An encoder rides on the end of a motor shaft with bearings of its own, and something must stop its base from turning while letting it follow the shaft by 0.3 mm lengthwise and 0.1 mm sideways. The motor's bracket offers two M3 threads at radius 28.5 mm from the axis, at 45° and 225°; the base takes two 2.2 mm screws at the same radius, at 135° and 315°. Both faces lie in planes that this part alone separates, a 29 mm boss passes through the middle, and the bore around it is 66 mm. Bearing drag is below 0.05 N m, the air is near 100 °C, and 3,000 a year are wanted.

A thin flat spring does this without play: stiff in its plane against turning, soft across it. It is laser cut from 0.3 mm stainless 301 spring strip and needs no bending.

A 42 mm square plate with a 31 mm hole clears the boss by 1 mm. Four arms, 1.2 mm wide, run along its edges and end in rounded tabs for the screws. Two opposite tabs go to the bracket, the other two to the base. Turning mostly pulls or pushes the arms along their length, where they are stiff; moving along or across the shaft bends them.

Each arm is free over about 24 mm. The 0.3 mm stroke is shared by two arms in series, so the bending stress is about 3 x 190,000 x 0.3 x 0.15 / 24.3² = 43 MPa. The 0.1 mm sideways can fall on one pair of arms and bends them across their 1.2 mm width: 3 x 190,000 x 1.2 x 0.1 / 24.3² = 116 MPa. Both are low for spring steel. The tabs reach a radius of 32 mm, 1 mm inside the bore.

The model, in build123d:

```python
"""Encoder tether. Keeps the encoder from turning. Two arms go to the bracket and two to the base, so that it gives along and across the shaft."""

import math
from build123d import *

CLEARANCE = {3: 3.4, 4: 4.5, 5: 5.5, 6: 6.6, 8: 9}
TETHER_T, TETHER_PLATE, TETHER_GAP, TETHER_ARM, TETHER_TAB, TETHER_SKEW, TETHER_BORE = 0.3, 42, 1.5, 1.2, 6.8, 22, 31
BASE_SCREWS = (28.5, 2, 45)
BASE_FEET = (28.5, 2, 135)


def polar(radius, angle):
    return radius * math.cos(math.radians(angle)), radius * math.sin(math.radians(angle))


def outline(corners, plane=Plane.XY):
    """A sketch from corners (x, y), or (x, y, radius) where they are rounded."""
    with BuildSketch(plane) as sketch:
        Polygon(*[c[:2] for c in corners], align=None)
        for c in corners:
            if len(c) > 2:
                fillet(sketch.vertices().sort_by_distance(c[:2])[0], c[2])
    return sketch.sketch


plate, (x, y), tab = TETHER_PLATE / 2, polar(BASE_SCREWS[0], -TETHER_SKEW), TETHER_TAB / 2
inner, outer, root = plate + TETHER_GAP, plate + TETHER_GAP + TETHER_ARM, plate - 4
arm = outline([(plate, root), (inner, root), (inner, y - tab, 1), (x + tab, y - tab, tab - 0.1), (x + tab, y + tab, tab - 0.1), (outer, y + tab, 1), (outer, plate, 1), (plate, plate)])
with BuildPart() as tether:
    with BuildSketch():
        Rectangle(TETHER_PLATE, TETHER_PLATE, rotation=BASE_SCREWS[2] + TETHER_SKEW)
        with PolarLocations(0, 4, BASE_SCREWS[2] + TETHER_SKEW):
            add(arm)
        Circle(TETHER_BORE / 2, mode=Mode.SUBTRACT)
        for ring, hole in ((BASE_SCREWS, CLEARANCE[3]), (BASE_FEET, 2.4)):
            with PolarLocations(*ring):
                Circle(hole / 2, mode=Mode.SUBTRACT)
    extrude(amount=TETHER_T)

result = tether.part
```
